Where a servo's lead leaves its case, something must close the hole, hold the lead against a tug and stop it from bending sharply at the wall. The lead is flat: three 1.3 mm wires side by side.

The hole is 5.8 mm wide and 3.2 mm high with 0.6 mm corners, in a wall 1.2 mm thick. It is split at half height between two case parts, which close over the piece. Measured from the hole's centre and the wall's outer face, a circuit board begins 1.55 mm inside, with its top 3.2 mm below the centre. That end of the board has no screw, so the piece should also hold it down.

Expect dust, grease and vibration. The lead is threaded by hand before its wires are soldered. One per servo, 30,000 a year.

Nitrile rubber stands the grease and can be squeezed, so one moulding does all four jobs.

The neck is 6.1 x 3.5 mm, and the two case parts squeeze it by 0.15 mm a side as they close. The slot through it is 1.1 mm high for 1.3 mm wires, so it grips the lead.

Inside the wall is a flange 1 mm thick, 7.4 mm wide and 6.8 mm high. It is larger than the hole, so a tug on the lead cannot pull it out. It reaches 3.4 mm below the centre, 0.2 mm past the board's top, and so presses the board down.

Outside, a nose 3 mm long supports the lead. It starts at 7.4 x 4.8 mm, wide enough to cover the edge of the hole, and tapers at 12 degrees, so that it grows softer toward its end and the lead bends in a curve.

The part in CadQuery (millimetres):

```python
"""Grommet. As moulded, along x from the outer face of the end wall. It grips the lead, and its inner flange presses the board's end down."""

import cadquery as cq

WALL = 1.2
FIT = 0.05  # the neck is longer than the wall is thick by this
WIRE_D = 1.3
GROMMET_NECK_W, GROMMET_NECK_H, GROMMET_R, GROMMET_FLANGE_T = 5.8, 3.2, 0.6, 1
GROMMET_FLANGE_W, GROMMET_FLANGE_H, GROMMET_NOSE_H, GROMMET_NOSE_L, GROMMET_TAPER = 7.4, 6.8, 4.8, 3, 12
GROMMET_SQUEEZE, GROMMET_GRIP = 0.15, 0.1  # a side: by the case's notch, and on the wires
WAYS = (1, 0, -1)  # ground, supply, signal: their side of the centre line


def rounded_rect(width, height, radius):
    return cq.Sketch().rect(width, height).vertices().fillet(radius)


def lead_slot():
    return (
        cq.Workplane("YZ")
        .slot2D(len(WAYS) * WIRE_D, WIRE_D - 2 * GROMMET_GRIP)
        .extrude(GROMMET_NOSE_L, both=True)
    )


nose = (
    cq.Workplane("ZY")
    .placeSketch(rounded_rect(GROMMET_NOSE_H, GROMMET_FLANGE_W, 2 * GROMMET_R))
    .extrude(GROMMET_NOSE_L, taper=GROMMET_TAPER)
)
neck = (
    cq.Workplane("YZ")
    .placeSketch(
        rounded_rect(
            GROMMET_NECK_W + 2 * GROMMET_SQUEEZE,
            GROMMET_NECK_H + 2 * GROMMET_SQUEEZE,
            GROMMET_R + GROMMET_SQUEEZE,
        )
    )
    .extrude(WALL + FIT)
)
flange = (
    cq.Workplane("YZ")
    .workplane(offset=WALL + FIT)
    .placeSketch(rounded_rect(GROMMET_FLANGE_W, GROMMET_FLANGE_H, GROMMET_R))
    .extrude(GROMMET_FLANGE_T)
)

result = nose.union(neck).union(flange).cut(lead_slot())
```
